A stepper with a ball screw as its shaft drives the needles of a filling machine up and down. It stands on the part wanted here, screw downward.

The screw's axis is the datum. The motor is 56.4 mm square, with a 38.1 mm pilot and 5.1 mm holes on a 47.14 mm square. A vertical aluminium plate stands 42 mm behind the axis. It offers clearance holes for M5 screws 16 mm either side and for 3 mm dowels 26 mm either side, all at one height.

At the top of its stroke the slide comes up beneath. Among its highest parts is a wall centred 27 mm ahead of the axis, which must meet a 10 mm rubber pad here. A housing leaves 50 mm free to the front and to each side.

If the slide jams at the bottom, the screw thrusts the motor upward with 680 N. Build quantity is 200 a year, one in each machine.

The part is a shelf that stands out from the vertical plate. It is milled from 10 mm 6061, 62 mm wide and 74 mm deep. The width covers the motor's flange, and the front edge, 32 mm ahead of the axis, just backs the whole rubber pad.

A jam puts 680 × 42 = 28.6 N m on the rear edge. On 62 × 10 mm that is 28 MPa. The two M5 screws sit at half thickness, 5 mm from the edge about which the shelf would tip, so each sees about 2.9 kN. They need their full tightening torque, and their threads are 13 mm deep for that reason.

Two dowels pressed in the same edge set the shelf's height and side position, so the screw stays parallel to its guides. The pilot bore is 38.2 mm and goes right through, which lets the screw pass. The motor's M5 screws go into threads in the shelf, so no nuts are needed above the slide.

The part in FreeCAD (millimetres):

```python
"""Z motor plate."""

import FreeCAD as App
import Part
from FreeCAD import Vector

UP = Vector(0, 0, 1)
BACK = Vector(0, 1, 0)
SIDES = (-1, 1)
PITCH = {3: 0.5, 4: 0.7, 5: 0.8, 6: 1, 8: 1.25, 10: 1.5, 12: 1.75}
CORE = {3: 2.5, 4: 3.3, 5: 4.2, 6: 5, 8: 6.8, 10: 8.5, 12: 10.2}
LEAD_IN = 0.5
TIGHT = -0.02
DOWEL_D = 3
DOWEL_DEEP = 7
MOTOR_HOLES = 47.14
MOTOR_PILOT = 38.1
Z_SHELF_W = 62
Z_SHELF_D = 74
Z_SHELF_T = 10
Z_SHELF_SCREW = 16
Z_SHELF_PIN = 26
BALL_SCREW_OUT = 42


def level(pairs, z):
    """Points of a hole pattern on a level face."""
    return [Vector(x, y, z) for x, y in pairs]


def grid(dx, dy, x=0, y=0):
    """The four corners of a hole pattern about its middle."""
    return [(x + i * dx / 2, y + j * dy / 2) for i in SIDES for j in SIDES]


def drill(shape, points, way, d, depth):
    return shape.cut([Part.makeCylinder(d / 2, depth, point, way * -1) for point in points])


def tap_through(shape, points, way, m, depth):
    return drill(shape, points, way, m, depth)


def tap_blind(shape, points, way, m, depth):
    shape = drill(shape, points, way, m, depth)
    return drill(shape, points, way, CORE[m], depth + 2 * PITCH[m])


def bore(shape, points, way, d, depth):
    """A seat with a lead-in."""
    shape = drill(shape, points, way, d, depth)
    return shape.cut([Part.makeCone(d / 2 + LEAD_IN, d / 2, LEAD_IN, point, way * -1) for point in points])


def dowel_holes(shape, points, way, fit, depth, d=DOWEL_D):
    return bore(shape, points, way, d + fit, depth)


def blind_dowel_holes(shape, points, way, fit, depth):
    """Deeper than the dowel goes in, with the drill's point below."""
    shape = dowel_holes(shape, points, way, fit, depth + 0.5)
    return drill(shape, points, way, DOWEL_D - 0.2, depth + 1)


def motor_screws(u=0, v=0):
    return grid(MOTOR_HOLES, MOTOR_HOLES, u, v)


Z_SHELF_PINS = [Vector(s * Z_SHELF_PIN, BALL_SCREW_OUT, Z_SHELF_T / 2) for s in SIDES]


def z_shelf():
    """A shelf that stands out from the vertical plate; the origin is on the ball screw, in the shelf's underside."""
    shelf = Part.makeBox(Z_SHELF_W, Z_SHELF_D, Z_SHELF_T, Vector(-Z_SHELF_W / 2, BALL_SCREW_OUT - Z_SHELF_D, 0))
    shelf = shelf.makeFillet(2, [e for e in shelf.Edges if e.BoundBox.ZLength > Z_SHELF_T / 2])
    screws = [Vector(s * Z_SHELF_SCREW, BALL_SCREW_OUT, Z_SHELF_T / 2) for s in SIDES]
    shelf = tap_blind(shelf, screws, BACK, 5, 13)
    return blind_dowel_holes(shelf, Z_SHELF_PINS, BACK, TIGHT, DOWEL_DEEP)


plate = z_shelf()
plate = bore(plate, [Vector(0, 0, Z_SHELF_T)], UP, MOTOR_PILOT + 0.1, Z_SHELF_T)
plate = tap_through(plate, level(motor_screws(), Z_SHELF_T), UP, 5, Z_SHELF_T)

result = plate
Part.show(result)
```
